The finial of an outdoor lantern is a hollow urn in two halves. This is the lower half, open at the top; 2,000 a year.

Measure up from its underside, on the axis. It stands on the crown of an ornamental foot, which is flat to 9 mm radius. An M8 rod runs through the middle. Inside the urn a tube, 14 mm outside and 9 mm inside, stands on the bowl's bottom and presses it down with 2,500 N.

The upper half comes down over it like a lid. The lid's flat rim lies 33.5 mm up, and its skirt, 89.5 mm inside, hangs down to 31 mm. The halves must not touch, or the tube would lose its load. Some rain will get in, and it must get out again.

I spin the bowl from 0.76 mm brass. So thin a shell cannot carry the clamping load through its sides, so only the flat bottom is pinched, between tube and foot. There the pressure is 2,500 N on 90 mm², or 28 MPa.

The profile widens all the way from the 8.5 mm centre hole to the rim, so the shell leaves its mandrel. It ends in a small flat flange, 86.8 mm across, whose top is 33 mm up. That leaves 0.5 mm under the lid's rim and 1.3 mm inside its skirt, which hangs 2 mm below the flange's top and keeps rain from blowing straight in.

A 2.5 mm weep hole is drilled 10 mm from the axis. It clears the tube, and it sits where the bowl starts to curve up off the foot, so water can run out between the two.

CAD program (OpenSCAD, mm):

```openscad
// Urn bowl, drawn upside down: its underside is at z = 0 and its open rim at z = -33.

$fn = 180;

SPUN = 0.76;
ROD_HOLE = 8.5;
URN_H = 33;
URN = [[ROD_HOLE / 2, 0], [12.5, 0, 18], [26.5, 7.5, 16], [29.5, 18, 1.6], [38, 22, 12]];
URN_BOWL = concat(URN, [[41.5, URN_H - SPUN, 1.6], [43.4, URN_H - SPUN]]);
WEEP_D = 2.5;
WEEP_R = 10;  // drains the urn
ARC_STEPS = 10;  // facets in each corner arc

function heading(a, b) = atan2(b[1] - a[1], b[0] - a[0]);

// The unit vector to the right of a heading.
function right_of(angle) = [sin(angle), -cos(angle)];

// The rounded corner at b, depth below the outer face.
function corner_arc(a, b, c, depth) =
    let (
        start = heading(a, b),
        turn = heading(b, c) - start,
        radius = sign(turn) * b[2],
        centre = [b[0], b[1]] - radius / cos(turn / 2) * right_of(start + turn / 2)
    )
    [for (i = [0 : ARC_STEPS])
        centre + (radius + depth) * right_of(start + turn * i / ARC_STEPS)];

// The start, the points of each corner arc and the end, depth below the outer face.
function face_points(rows, depth) =
    let (n = len(rows))
    concat(
        [[rows[0][0], rows[0][1]] + depth * right_of(heading(rows[0], rows[1]))],
        [for (i = [1 : n - 2])
            each corner_arc(rows[i - 1], rows[i], rows[i + 1], depth)],
        [[rows[n - 1][0], rows[n - 1][1]]
            + depth * right_of(heading(rows[n - 2], rows[n - 1]))]
    );

function reversed(points) = [for (i = [len(points) - 1 : -1 : 0]) points[i]];

function shell_rows(profile) = [for (p = profile) [p[0], -p[1], len(p) > 2 ? p[2] : 0]];

// The section of a sheet whose outer face runs through rows of [x, y, corner radius].
module wall(rows, thickness) {
    polygon(concat(face_points(rows, 0), reversed(face_points(rows, thickness))));
}

// A spun shell, its crown at z = 0.
module make_shell(profile) {
    rotate_extrude()
        wall(shell_rows(profile), SPUN);
}

module weep() {
    translate([0, -WEEP_R, 0])
        cylinder(d = WEEP_D, h = 2 * URN_H, center = true, $fn = 96);
}

module bowl() {
    difference() {
        make_shell(URN_BOWL);
        weep();
    }
}

bowl();
```
